- Part of the lifting arm of a vacuum lifter. Two 60 x 40 x 5 mm steel tubes meet at a 45-degree bend, and this piece strengthens the joint between them.
- Each tube is mitred at 22.5 degrees across its 40 mm side, so each cut face is 60 x 43.3 mm with 7.5 mm outer corners. Datum: the middle of the cut face.
- The tubes can be shortened to make room for the piece.
- Bending moment at the joint: 1.35 kN m, in the plane of the bend.
- Yearly need: 300.
- After welding, the arm passes through a liquid bath. Liquid must get past the joint along the inside of the back wall, which lies 16.2 mm from the datum.
- Nothing may stand out beyond the tubes' faces.

At the bend, the walls in tension and compression change direction. The tube's two 60 mm walls lie 35 mm apart between their middles, so each carries up to 1.35 kN m / 35 mm = 39 kN. Turned through 45 degrees, that leaves 2 x 39 x sin 22.5 = 30 kN pushing across the wall. A bare mitre would have to take this by bending thin walls.

A plate right across the joint takes it in its own plane instead. At 8 mm thick, and 48 mm wide beside its hole, it sees 30 000 / 384 = 78 MPa. It is laser-cut from S355 and butt-welded to both tubes.

Its outline is 60 x 43 mm with 7.5 mm corners, the same as the cut tubes, so it ends flush under the weld.

The 12 mm drain hole sits 10 mm toward the back. Its edge then comes within about 0.2 mm of the back wall's inner face, so hardly any liquid stays behind.

CAD program (build123d, mm):

```python
"""Knee plate. Butt-welded between foot and beam, it keeps the tubes' walls from folding at the mitre; +x is the arm's back."""

import math
from build123d import *

BEAM_W = 60
BEAM_H = 40
BEAM_WALL = 5
FOOT_ANGLE = 45
KNEE_T, KNEE_DRAIN_AT = 8, 10  # a plate in the knee's mitre, flush under the weld
HEAD_DRAIN = 12


def tube_corner(wall):
    """The lift arm is hot-finished tube to EN 10210; the thinner tubes are cold-formed, to EN 10219."""
    return (1.5 if wall == BEAM_WALL else 2) * wall


with BuildPart() as plate:
    with BuildSketch():
        RectangleRounded(round(BEAM_H / math.cos(math.radians(FOOT_ANGLE / 2))), BEAM_W, tube_corner(BEAM_WALL))
        with Locations((KNEE_DRAIN_AT, 0)):
            Circle(HEAD_DRAIN / 2, mode=Mode.SUBTRACT)  # drains the plating bath
    extrude(amount=KNEE_T)

result = plate.part
```
